This is the long side wall of a tabletop foosball table, and 100,000 are needed a year for dry rooms. Positions run from the middle of its lower edge, on the inner face. Six rod bushes sit at x = ±45.5, ±136.5 and ±227.5 mm, 91 mm up; a bush enters from each face with a 5.8 mm long, 12 mm sleeve whose ribs measure 12.6 mm. A field sheet 3 mm thick has its underside 36 mm up, enters the wall by 4 mm and ends at x = ±284. 6 mm fasteners pass through at x = ±311 (29 and 81 mm up), x = ±195 and ±248 (18 mm up) and x = 0 (22 mm up). A 1 mm plastic band is glued over the top edge and both ends, and brings the wall to 690 × 112 mm. The panel must cover end boxes that are 109 mm high out to x = ±325 and slope to 62 mm at ±344. A leaning child puts up to 320 N on one leg bolt.

Two sleeves of 5.8 mm need 11.6 mm of wall, so the panel is 12 mm board. Foil-faced MDF is flat, cheap and ready finished on its faces; the band covers the raw edges at the top and ends. A leg bolt then bears with 320 / (6 × 12) = 4.4 MPa, which is low for MDF.

The outline is 688 × 111 mm. The upper corners have a radius of 21 mm, which removes the sharp points and still covers the sloping end boxes.

The field groove is 3.5 mm wide and 4.5 mm deep, giving the sheet 0.5 mm of play in height and in depth, and leaving 7.5 mm of board behind it. A router leaves round groove ends, so their centres lie at ±284.5 mm, just past the sheet's square corners.

Bush holes are 12 mm, so that the ribs bite. The nine fastener holes are 6.6 mm. Everything is cut from the inner face in one setting on the router.

The part in CadQuery (millimetres):

```python
"""Side panel. Its inner face is at z = 0."""

import cadquery as cq

LENGTH = 690
HEIGHT = 210
SIDE_T, SIDE_Z, SIDE_R, BAND_T = 12, 98, 22, 1
FIELD_Z = 137
FIELD_T = 3
GROOVE_W = 3.5
GROOVE_DEPTH = 4.5
GROOVE_Z = FIELD_Z - FIELD_T + GROOVE_W / 2
BRACE_H = 28
BRACE_Z = FIELD_Z - FIELD_T - BRACE_H / 2
BOLT_XS, BOLT_Z = (195, 248), 116
SCREW_X, SCREW_ZS = 311, (127, 179)
CLEAR_D = 6.6
GOAL_X = 280
ROD_COUNT = 6
ROD_PITCH = 91
ROD_Z = 189
BUSH_HOLE_D = 12
ROD_XS = [(k - (ROD_COUNT - 1) / 2) * ROD_PITCH for k in range(ROD_COUNT)]
BUSH_HOLES = [(x, ROD_Z - SIDE_Z) for x in ROD_XS]
SCREW_HOLES = [(s * SCREW_X, z - SIDE_Z) for s in (-1, 1) for z in SCREW_ZS]
BOLT_HOLES = [(s * x, BOLT_Z - SIDE_Z) for s in (-1, 1) for x in BOLT_XS]
BRACE_HOLE = (0, BRACE_Z - SIDE_Z)
SIDE_GROOVE_L = 2 * (GOAL_X + GROOVE_DEPTH)

panel_h = HEIGHT - SIDE_Z - BAND_T

result = (
    cq.Workplane("XY")
    .moveTo(0, panel_h / 2)
    .rect(LENGTH - 2 * BAND_T, panel_h)
    .extrude(-SIDE_T)
    .edges("|Z and >Y")
    .fillet(SIDE_R - BAND_T)
    .moveTo(0, GROOVE_Z - SIDE_Z)
    .slot2D(SIDE_GROOVE_L + GROOVE_W, GROOVE_W)
    .cutBlind(-GROOVE_DEPTH)
    .pushPoints(BUSH_HOLES)
    .hole(BUSH_HOLE_D)
    .pushPoints([*SCREW_HOLES, *BOLT_HOLES, BRACE_HOLE])
    .hole(CLEAR_D)
)
```
